Job: bring one pole of an AA cell from the end wall of its holder down into a circuit board, where it is soldered.

Measured from the rivet's axis, in the plane of the wall:
- A 3 mm tubular rivet with a 4.4 mm rolled end clamps the part to the wall.
- The board's top is 8.35 mm below; the board is 1.6 mm thick.
- The solder hole, 1.2 mm in diameter, is 5.45 mm to one side. On the neighbouring cell it is to the other side.
- The wall's outer face leans, so its recess is 0.7 mm deep at the board and 0.6 mm at the rivet. It must also take most of the rivet's rolled end, which is 0.5 mm high.
- Current up to 1.9 A.
- 8,000 a year.

Keeping the part flat solves the left and right versions: turned over, the same tag serves the other cell. It also needs no bending.

The eye is 7 mm across with a 3.2 mm hole, so the rivet's 4.4 mm rolled end bears on metal all round. A 2.4 mm wide arm runs diagonally to a point above the solder hole. From there a 0.9 mm leg drops straight down and ends 1.4 mm below the board, enough for a solder fillet.

Brass 0.3 mm thick solders well and leaves 0.3 mm of the recess for the rivet's 0.5 mm rolled end. The leg measures 0.95 mm across its diagonal and enters the 1.2 mm hole freely. Its 5.4 mm length has about 1.2 milliohm, so 1.9 A heats it by only 4 mW.

At 8,000 a year, a compound die that pierces and blanks in one stroke is worthwhile. Nickel plating follows.

The part in CadQuery (millimetres):

```python
"""Terminal tag."""

import math

import cadquery as cq

TAIL = 3
CELL_D = 14.3
CELLS_APART = 15.3
HOLDER_FLOOR = 1.2
STRIP_T, STRIP_W, LEG_W, LEGS_APART = 0.3, 7, 0.9, 4.4
EYELET_HOLE = 3.2
CELL_Z = HOLDER_FLOOR + CELL_D / 2


def tag_outline(play=0):
    """A terminal tag: an eye at the origin, and a leg that runs inward and down through the board."""
    inward, knee, foot = (CELLS_APART - LEGS_APART) / 2, 2.4 - CELL_Z, -CELL_Z - TAIL
    return (
        cq.Sketch()
        .circle(STRIP_W / 2 + play)
        .push([(inward / 2, knee / 2)])
        .slot(math.hypot(inward, knee), 2.4 + 2 * play, math.degrees(math.atan2(knee, inward)))
        .reset()
        .push([(inward, (knee + foot) / 2)])
        .rect(LEG_W + 4 * play, knee - foot)
        .reset()
        .clean()
    )


tag = (
    cq.Workplane("XY")
    .placeSketch(tag_outline())
    .extrude(STRIP_T)
    .faces(">Z")
    .workplane(origin=(0, 0, 0))
    .hole(EYELET_HOLE)
)

result = tag
```
